- Catches oil and pH 10 slurry under a milling table, above its guides.
- Datum, mm: x from the middle, y from the rear wall, z from the bench.
- Lies on two runners, x 199–211 each side, falling 1.5° to the front; their top is z 277 at y 172. M3 screws at x ±202.5, y 222/300/378 also hold shutter tracks on the tray.
- Table supports sweep x ±66, y 174–418; a gimbal rises into the tray as far as y 432.
- Two upright 4 mm pins slide through: x −154.2, y 207–265; x −105.4, y 178–294.
- A curb round these openings has its top level at z 282.5. With the drain blocked, liquid must spill forward near x 60, below that height.
- Drain nipple, 13 mm: x 180, y 496.
- Limits: x ±211; y above 106; an arm passes the rear edge at z 290; side ledges at z 295.
- 30 a year.

Liquid has to run forward to the drain and never over the curb. I fold the tray from 2 mm stainless steel 304, which bends and welds well and withstands both oil and slurry. The rims stop 6 mm short of each corner, where a small bar is welded in to make it tight. Hard anodised aluminium would weigh a third as much, but it would not last: the oxide holds only from about pH 4 to 9, and at pH 10 the slurry dissolves it and then the aluminium. The steel stays bare, and is pickled after welding, since it would rust first where the heat has tinted it. Bars and nipple are welded to the tray and have to be of the same steel, which I ask of their designer. The tray alone weighs 283 cm³ × 7.9 g/cm³ = 2.2 kg, or 11 N on each runner.

The window is 168 × 264 mm, and its front edge at y 436 leaves the gimbal 4 mm. The two slots are 6 mm wide, 1 mm clear each side of their pins.

Side and front rims are 15 mm high. The rear one is only 10: its top lies at 277 + 10 + 65.5 × sin 1.5° = 288.7, just under the arm at 290. A 15 mm rim would be struck.

A weir 24 mm wide is cut 5 mm deep into the front rim. Its edge lies at 277 + 10 − 340 × sin 1.5° = 278.1, about 4 mm under the curb's top, so a blocked drain spills there first.

The part in build123d (millimetres):

```python
"""Drip tray, of bare stainless steel 304, pickled after welding. The floor of the work chamber, folded up on four sides and welded tight at its corners; what runs off the shutters flows round the curb and down to the outlet."""

from build123d import *

UP = (0, 0, 1)
FRONT = (0, 1, 0)
RIGHT = (1, 0, 0)
BOTH = (-1, 1)
CUT = Mode.SUBTRACT
CLEAR = {2.5: 2.9, 3: 3.4, 4: 4.5, 5: 5.5, 6: 6.6, 8: 9}
POST_X = 211
POST_Y = (100, 500)
XY_TRAVEL = 170
PLATE_T = 12
TABLE_Y = 381
CHEEK_X = 54
DRIP_W, DRIP_Y0, DRIP_Y1, DRIP_Z, DRIP_T, DRIP_RIM, REAR_RIM = 421, 106.5, 512, 277, 2, 15, 10  # the tray under the work chamber; Z: its underside at the rear end of its window
DRIP_FALL, WEIR_X, WEIR_W, WEIR_DROP = 1.5, 60, 24, 5  # degrees toward the front; the weir in its front rim lies 4.4 under the curb's top, over bare bed
SHUTTER_T = 1.5
SHUTTER_TRAVEL = (58, 116)
WINDOW_HALF = 84
WAIST = 37
WAIST_ROOM = 2
RING_ROOM = 16  # in front, where the tray lies low, its window and the shutters are longer, for the gimbal ring
TRACK_X = 194.5
CURB_T = (3.5, 1.5, 2)
TRAY_CORNER = 6
OUTLET_X = 180
OUTLET_Y = 496
OUTLET_D = 13
PIN_WAY = 6
RUNNER = 12
FRAME_PITCH = 60


def rod(d, z0, z1, at=(Location(),), mode=Mode.ADD):
    with Locations(*lift(at, (z0 + z1) / 2)):
        Cylinder(d / 2, abs(z1 - z0), mode=mode)


def outline(corners, plane=Plane.XY):
    """A sketch through corners (u, v) or (u, v, radius)."""
    with BuildSketch(mode=Mode.PRIVATE) as sketch:
        with BuildLine():
            Polyline(*[c[:2] for c in corners], close=True)
        make_face()
        for u, v, radius in (c for c in corners if len(c) == 3 and c[2]):
            fillet(sketch.vertices().sort_by_distance((u, v, 0))[0], radius)
    return plane * sketch.sketch


def oblong(u0, u1, v0, v1, radius=0):
    return [(u0, v0, radius), (u1, v0, radius), (u1, v1, radius), (u0, v1, radius)]


def along_x(corners, x0, x1, mode=Mode.ADD):
    """Extrudes an outline drawn in y and z."""
    extrude(outline(corners, Plane.YZ.offset(x0)), x1 - x0, dir=RIGHT, mode=mode)


def along_y(corners, y0, y1, mode=Mode.ADD):
    """Extrudes an outline drawn in x and z."""
    extrude(outline(corners, Plane.XZ.offset(-y0)), y1 - y0, dir=FRONT, mode=mode)


def drill(at, d, depth):
    rod(d, -depth, 0, at, CUT)


def clear(at, d, depth):
    drill(at, CLEAR[d], depth)


def lift(at, height):
    return [spot * Pos(0, 0, height) for spot in at]


def within(frames, at):
    return [frame * spot for frame in (frames if isinstance(frames, list) else [frames]) for spot in at]


WINDOW_Y0, WINDOW_Y1 = TABLE_Y - XY_TRAVEL - WAIST - WAIST_ROOM, TABLE_Y + WAIST + WAIST_ROOM + RING_ROOM
FALL = Pos(0, WINDOW_Y0, DRIP_Z) * Rot(-DRIP_FALL, 0, 0) * Pos(0, -WINDOW_Y0, -DRIP_Z)  # tray, runners and tracks are drawn level, and lie so
RUNNER_Y = sum(POST_Y) / 2
SHUTTER_Z = [DRIP_Z + DRIP_T + sum(CURB_T[:k + 1]) + k * SHUTTER_T for k in range(2)]  # each rides on the curb under it
TRACKS = [FALL * Pos(s * TRACK_X, RUNNER_Y, DRIP_Z + DRIP_T) for s in BOTH]
TRACK_HOLES = {s: [Pos(s * 8, y, 0) for y in (-78, 0, 78)] for s in BOTH}
TRACK_SCREWS = [track * hole for s, track in zip(BOTH, TRACKS) for hole in TRACK_HOLES[s]]
OUTLET = Pos(OUTLET_X, OUTLET_Y, DRIP_Z + DRIP_T)
LEVER_EYE = Vector(-CHEEK_X - PLATE_T / 2, TABLE_Y - FRAME_PITCH)
FULCRUM = Vector(RUNNER - 4 - POST_X, TABLE_Y - XY_TRAVEL / 2 - FRAME_PITCH)
LEVER_ARM = FULCRUM - LEVER_EYE
SHUTTER_PINS = [Pos(FULCRUM - LEVER_ARM * travel / XY_TRAVEL) * Pos(0, 0, z + SHUTTER_T) for travel, z in zip(SHUTTER_TRAVEL, SHUTTER_Z)]


def inset(corners, t):
    """The open line of corners moved by t to its right, its radii made smaller to suit; the ends stay square."""
    points = [Vector(*c[:2]) for c in corners]
    normals = [(b - a).normalized().cross(Vector(UP)) for a, b in zip(points, points[1:])]
    moved = [p + (m + n) * (t / (1 + m.dot(n))) for p, m, n in zip(points, normals[:1] + normals, normals + normals[-1:])]
    return [(p.X, p.Y, c[2] - t if len(c) == 3 else 0) for p, c in zip(moved, corners)]


def folded(corners, t):
    """The section of a sheet whose outside runs clockwise through corners."""
    return corners + inset(corners, t)[::-1]


def pin_way(pin, length):
    """Middle, width and length of the slot in which a shutter's pin runs back from its place."""
    return (pin.position.X, pin.position.Y - length / 2), PIN_WAY, length + PIN_WAY


TRAY_WAYS = [((0, (WINDOW_Y0 + WINDOW_Y1) / 2), 2 * WINDOW_HALF, WINDOW_Y1 - WINDOW_Y0), *map(pin_way, SHUTTER_PINS, SHUTTER_TRAVEL)]


def openings(ways, margin=0, mode=Mode.ADD):
    for middle, width, length in ways:
        with Locations(middle):
            RectangleRounded(width + 2 * margin, length + 2 * margin, min(6, width / 3) + margin, mode=mode)


half, bend, relief, rim = DRIP_W / 2, 2 * DRIP_T, TRAY_CORNER, DRIP_Z + DRIP_RIM
with BuildPart() as tray:
    along_y(folded([(half, rim), (half, DRIP_Z, bend), (-half, DRIP_Z, bend), (-half, rim)], DRIP_T), DRIP_Y0 + relief, DRIP_Y1 - relief)
    along_x(folded([(DRIP_Y1, rim), (DRIP_Y1, DRIP_Z, bend), (DRIP_Y0, DRIP_Z, bend), (DRIP_Y0, DRIP_Z + REAR_RIM)], DRIP_T), relief - half, half - relief)
    along_y(oblong(WEIR_X - WEIR_W / 2, WEIR_X + WEIR_W / 2, rim - WEIR_DROP, rim + WEIR_DROP, 2), DRIP_Y1 - DRIP_T, DRIP_Y1, CUT)
    with BuildSketch(Plane.XY.offset(DRIP_Z)):
        openings(TRAY_WAYS)
    extrude(amount=DRIP_T, mode=CUT)
    drill([OUTLET], OUTLET_D, DRIP_T)
    clear(within(FALL.inverse(), TRACK_SCREWS), 3, DRIP_T)

result = tray.part
```
